- The axle of a drone's aileron, which is 1,132 mm long and swings 25° each way.
- Distances from the aileron's inboard end: fixed brackets, 3 mm thick with 3.2 mm holes, at 106, 566 and 1,026.
- The aileron's plywood ribs and its metal horn have 3.1 mm holes. The horn lies just outboard of the middle bracket, and an M2 set screw in it grips the axle.
- Gaps beside the brackets: 0.3 mm at the middle one, at least 2 mm at the others.
- Between hinges the axle passes through foam tubes with a 3.6 mm bore. It goes in from the inboard end after the aileron is in place.
- The servo's push at stall is up to 106 N, at full travel, taken at the middle bracket. Air load is about 22 N over the whole aileron.
- Outdoors, in rain and sun.
- 120 a year.

Three separate pins would each need fixing and lining up. One rod through everything lines up the hinges by itself, and one set screw holds it.

The load is small. At the middle bracket 106 N is shared by two sections of 7.07 mm², about 7.5 MPa in shear, and the gaps there are too short to bend the rod much. What matters more is straightness, since it must be threaded through more than a metre of holes. I take drawn 7075-T6 rod, 3 mm across. It weighs about 22 g and does not rust.

The set screw makes the rod turn with the aileron, so it runs in the brackets, whose holes leave it 0.2 mm.

It is cut to the aileron's full 1,132 mm. A 0.4 mm chamfer on both ends helps it find each next hole and saves the foam.

The model, in FreeCAD:

```python
"""Aileron hinge rod."""

import FreeCAD as App
import Part
from FreeCAD import Vector

LEAD_IN = 0.4
AILERON = (60, 7.8, 1132, (106, 566, 1026))
HINGE_ROD = 3


def make_hinge_rod(flap):
    return make_rod(HINGE_ROD, flap[2], LEAD_IN)


def make_rod(diameter, length, lead_in=0):
    rod = Part.makeCylinder(diameter / 2, length, Vector(0, 0, 0), Vector(0, 0, 1))
    if lead_in:
        rod = rod.makeChamfer(lead_in, [e for e in rod.Edges if isinstance(e.Curve, Part.Circle)])
    return rod


result = make_hinge_rod(AILERON)
Part.show(result)
```
